Work table and upper frame of a benchtop router; 60 a year. Datum: middle of the front edge, on the work surface.

- Carries 1,000 N. Cutting area 600 x 600, from the front edge.
- Work is clamped with M8 screws; their nuts, on 24 mm washers, go in from above.
- Two 80 x 80 runners, 985 long with shim, lie lengthwise below at x = ±287. Each end has M8 threads 20 to either side of its middle, 167 down.
- Feet stand at x = ±348, on plates welded on 195 down.
- A drive screw runs lengthwise at x = 0, 60 down. Its front bearing and rear motor each have a 73 mm spigot and M6 holes on a 69.6 square, and need 0.7 of setting each way. Stall thrust 2.5 kN.
- 20 mm rails lie below, at x = ±287. Chips must miss rails and screw.
- Stiffening tubes, 40 x 40 x 3, are welded underneath at x = ±292.
- Between them five cross tubes, 40 wide, 20 high and with 3 mm walls, are welded underneath, with their middles 67, 274.5, 497.5, 720.5 and 928 from the front edge.
- A bridge travels lengthwise: its uprights leave x = ±339 free.
- A cover over each end of the drive takes four M5 screws, 63 to either side of the drive screw and 25 above and below it.
- The motor's cable passes the rear wall through a 20 mm hole at x = 0, 125 down. Two clips hold it inside that wall, with M5 screws at x = 90 and 170, 167 down.
- M6 screws with nuts are set along slots in the side lips, 27 above the work surface.

The table has to hold work, stand on feet and tie the runners together, so top, side lips and end walls are one 5 mm steel sheet, laser-cut and folded. That saves the corner welds, which would warp the top.

The top is 652 x 995, 13 mm inside the uprights on each side. The 42 mm lips and the tubes stiffen it lengthwise: 1,000 N at mid-span gives about 0.1 mm. If that load stands in the middle of the width, the cross tube under it adds up to 0.4 mm.

The end walls are 894 wide and reach 195 down, so they take the foot plates, the runners' screws and both ends of the drive.

Sixteen slots have a 10 mm neck for M8 and 30 mm ends that pass the 24 mm washer. Their rows at x = ±84 and ±252 miss the rails and the screw.

The spigots get 74.5 mm bores and the M6 screws 7.5 mm holes, so the drive can be set parallel to the rails before it is tightened.

The part in build123d (millimetres):

```python
"""Table. The origin is in the middle of the top's underside, with y to the rear and z up. Heights named _Z count from the floor, 285 below the work surface."""

import math
from build123d import *

RIGHT = (1, 0, 0)
BACK = (0, 1, 0)
FRONT = (0, -1, 0)
UP = (0, 0, 1)
BOTH = (-1, 1)
LOW = (Align.CENTER, Align.CENTER, Align.MIN)
CLEAR = {3: 3.4, 4: 4.5, 5: 5.5, 6: 6.6, 8: 9, 12: 13.5}
SETTING_HOLE = 7.5
FRAME_T = 5
MOTOR_S = 86
MOTOR_PILOT = 73
PLUG_AXIS = 22
MOTOR_LEAD = MOTOR_S / 2 + PLUG_AXIS
MOTOR_HOLES = [(a * 34.8, b * 34.8) for a in BOTH for b in BOTH]
SETTING_BORE = MOTOR_PILOT + 1.5
TABLE_W, TABLE_L, TABLE_Z = 652, 995, 285
LIP_H, LIP_L, LIP_R, LIP_SLOT_Z = 42, 965, 20, 312
LIP_SLOTS = ((264.5, 46), (369.5, 34))  # from the table's middle, length
WALL_W, WALL_Z, WALL_R = 894, 90, 100
SLOT_PITCH, SLOT_COUNT, SLOT_L, SLOT_NECK, SLOT_END = (168, 223), 4, 120, 10, 30
UNDER_TABLE = TABLE_Z - FRAME_T
BOX_SCREWS = [(a * 63, b * 25) for a in BOTH for b in BOTH]
RUNNER_X = 287
RUNNER_BOLT, RUNNER_BOLT_Z = 20, 118
Y_SCREW_Z = 225
Y_CABLE_Z = Y_SCREW_Z - MOTOR_LEAD
CABLE_CLIP_XS = (90, 170)
CABLE_CLIP_Z = 118
MOTOR_HOLE = 20


def at(x, y, z, up=UP, along=None):
    """A place whose z points along up, and whose x along along."""
    return Plane((x, y, z), x_dir=along or (RIGHT if up[0] == 0 else BACK), z_dir=up).location


def drill(d, depth, way, spots):
    """Holes that start at the spots and run along way. One of a screw's own diameter is tapped."""
    with Locations(*[at(*spot, way) for spot in spots]):
        Cylinder(d / 2, depth, align=LOW, mode=Mode.SUBTRACT)


def slot(length, width, depth, way, along, spots):
    with BuildSketch(*[Plane(at(*spot, way, along)) for spot in spots]) as slots:
        SlotOverall(length, width)
    for face in slots.sketch.faces():
        extrude(face, amount=depth, dir=way, mode=Mode.SUBTRACT)


def outline(points, radii=None):
    """A face through the points; radii rounds the corners that it names by their numbers."""
    with BuildSketch(mode=Mode.PRIVATE) as shape:
        Polygon(*points, align=None)
        for k, radius in (radii or {}).items():
            fillet(shape.vertices().sort_by_distance((*points[k], 0))[0], radius)
    return shape.sketch


def plate(face, t, points, radii=None, mode=Mode.ADD):
    """A flat of thickness t that stands on the plane face."""
    extrude(face * outline(points, radii), amount=t, dir=face.z_dir, mode=mode)


def box(x0, x1, y0, y1):
    return [(x0, y0), (x1, y0), (x1, y1), (x0, y1)]


def corners(radius, which=(0, 1, 2, 3)):
    return dict.fromkeys(which, radius)


def bend_radius(t):
    return t if t < 6 else 8


def knee(t, angle=90):
    """From a bend's outer corner to where the flat ends."""
    return (bend_radius(t) + t) * math.tan(math.radians(angle / 2))


def fold(face, t, middle, toward, width, angle=90):
    """Adds a bend to the edge of a flat, which looks toward that bearing; up is positive. Gives the plane of the next flat, its y away from the bend."""
    out = face.x_dir * math.cos(math.radians(toward)) + face.y_dir * math.sin(math.radians(toward))
    edge = Plane(face.from_local_coords((*middle, 0)), x_dir=out.cross(face.z_dir), z_dir=face.z_dir)
    height = t + bend_radius(t) if angle > 0 else -bend_radius(t)
    hinge = Axis(edge.from_local_coords((0, 0, height)), edge.x_dir * math.copysign(1, angle))
    section = Wire.make_polygon([edge.from_local_coords((x, 0, z)) for x, z in box(-width / 2, width / 2, 0, t)])
    revolve(Face(section), hinge, abs(angle))
    return Plane(edge.location * Pos(0, 0, height) * Rot(angle, 0, 0) * Pos(0, 0, -height))


def flange(face, t, middle, toward, width, length, angle=90, corner=0, mitres=(0, 0)):
    """A bend and the flat beyond it, with round or mitred corners."""
    wall = fold(face, t, middle, toward, width, angle)
    points = [(-width / 2, 0), (width / 2, 0), (width / 2 - mitres[1] * length, length), (mitres[0] * length - width / 2, length)]
    plate(wall, t, points, corners(corner, (2, 3)) if corner else None)
    return wall


t, k = FRAME_T, knee(FRAME_T)
half_w, half_l, drop = TABLE_W / 2 - k, TABLE_L / 2 - k, TABLE_Z - k - WALL_Z
screw_z = Y_SCREW_Z - UNDER_TABLE
with BuildPart() as table:
    with BuildSketch():
        Rectangle(2 * half_w, 2 * half_l)
        with GridLocations(*SLOT_PITCH, SLOT_COUNT, SLOT_COUNT):
            Rectangle(SLOT_NECK, SLOT_L, mode=Mode.SUBTRACT)
            with GridLocations(1, SLOT_L, 1, 2):
                Circle(SLOT_END / 2, mode=Mode.SUBTRACT)
    extrude(amount=t)
    for s in BOTH:
        flange(Plane.XY, t, (s * half_w, 0), 90 - 90 * s, LIP_L, LIP_H + t - k, corner=LIP_R)
        for y, length in LIP_SLOTS:
            slot(length, 8, t, (-s, 0, 0), BACK, [(s * TABLE_W / 2, e * y, LIP_SLOT_Z - UNDER_TABLE) for e in BOTH])
        wall = fold(Plane.XY, t, (0, s * half_l), 90 * s, 2 * half_w, -90)
        plate(wall, t, box(-WALL_W / 2, WALL_W / 2, 0, drop), corners(WALL_R, (0, 1)))
        y, inward = s * TABLE_L / 2, (0, -s, 0)
        drill(SETTING_BORE, t, inward, [(0, y, screw_z)])
        drill(SETTING_HOLE, t, inward, [(u, y, screw_z + v) for u, v in MOTOR_HOLES])
        drill(5, t, inward, [(u, y, screw_z + v) for u, v in BOX_SCREWS])
        drill(CLEAR[8], t, inward, [(a * RUNNER_X + b * RUNNER_BOLT, y, RUNNER_BOLT_Z - UNDER_TABLE) for a in BOTH for b in BOTH])
    drill(MOTOR_HOLE, t, FRONT, [(0, TABLE_L / 2, Y_CABLE_Z - UNDER_TABLE)])
    drill(5, t, FRONT, [(x, TABLE_L / 2, CABLE_CLIP_Z - UNDER_TABLE) for x in CABLE_CLIP_XS])

result = table.part
```
